A robot's rear panel is also its battery door. Four brackets, two on the floor plate and two hanging from the deck above, take the panel's screws. Datum: the panel's inner face, on the surface that the bracket is fixed to.
- Panel screws: M4, driven from outside, 16 mm from that surface. Nobody can reach behind.
- Fixing threads: two M4, 13 and 25 mm in from the panel, on the bracket's centre line.
- When the robot backs into its dock, up to about 100 N presses the panel against each lower bracket.
- Other parts stand 12 mm to either side of the centre line. The battery slides out between the two lower brackets and passes 11 mm from their centre lines.
- The panel comes off at every battery service, so the threads must last.
- All four places take the same piece: 2,000 a year.

An angle with one bend is enough, and because both screw distances are the same above and below, one piece serves all four corners. It is laser-cut from 2 mm mild steel, 18 mm wide, which leaves 3 mm to the fixed neighbours at each side and 2 mm to the battery as it passes.

The upright is 24 mm high and has a hole for an M4 clinch nut at 16 mm. A nut of hard steel outlasts a thread in 2 mm sheet and needs no holding. The foot is 32 mm long with two 4.5 mm holes, so the bracket can't swivel and its position can be trimmed a little.

Docking bends the angle with 100 N × 0.015 m = 1.5 N m. Across 18 × 2 mm that is about 125 MPa, roughly half the yield stress. The pieces are tumbled to take off the laser's edge, then zinc plated, and the nut is pressed in last.

The part in build123d (millimetres):

```python
"""Panel lug."""

from build123d import *

UP = (0, 0, 1)
FRONT = (0, -1, 0)
SIDES = (-1, 1)
CLEAR = {3: 3.4, 4: 4.5, 5: 5.5, 6: 6.6}  # clearance holes
CLINCH = {3: (4.2, 6.3, 1.5), 4: (5.4, 7.9, 2)}  # self-clinching nuts: hole, diameter and height
SHEET = 2
LUG = (18, 32, 24)
LUG_NUT = 16
LUG_SCREWS = (13, 25)


def seat(at, way=UP, along=None):
    return Location(Plane(at, x_dir=along, z_dir=way))


def bent(points, t, radius=None):
    """The section of a sheet of thickness t whose middle runs through the points, with the brake's radius in each bend."""
    radius, points = radius or t, [Vector(p) for p in points]
    ways = [(b - a).normalized() for a, b in zip(points, points[1:])]
    across = [Vector(-w.Y, w.X) for w in ways]
    mitres = [across[0], *((a + b) / (1 + a.dot(b)) for a, b in zip(across, across[1:])), across[-1]]
    right, left = ([p + m * (side * t / 2) for p, m in zip(points, mitres)] for side in SIDES)
    with BuildSketch() as section:
        Polygon(*right, *left[::-1], align=None)
        for k in range(1, len(ways)):
            inside, outside = (left[k], right[k]) if ways[k - 1].cross(ways[k]).Z > 0 else (right[k], left[k])
            fillet(section.vertices().sort_by_distance(inside)[0], radius)
            fillet(section.vertices().sort_by_distance(outside)[0], radius + t)
    return section.sketch


t, (w, foot, high) = SHEET, LUG
with BuildPart() as lug:
    extrude(Plane.YZ * bent([(-foot, t / 2), (-t / 2, t / 2), (-t / 2, high)], t), amount=w / 2, both=True)
    with Locations(*[(0, -y) for y in LUG_SCREWS]):
        Cylinder(CLEAR[4] / 2, 3 * t, mode=Mode.SUBTRACT)
    with Locations(seat((0, 0, LUG_NUT), FRONT)):
        Cylinder(CLINCH[4][0] / 2, 3 * t, mode=Mode.SUBTRACT)

result = lug.part
```
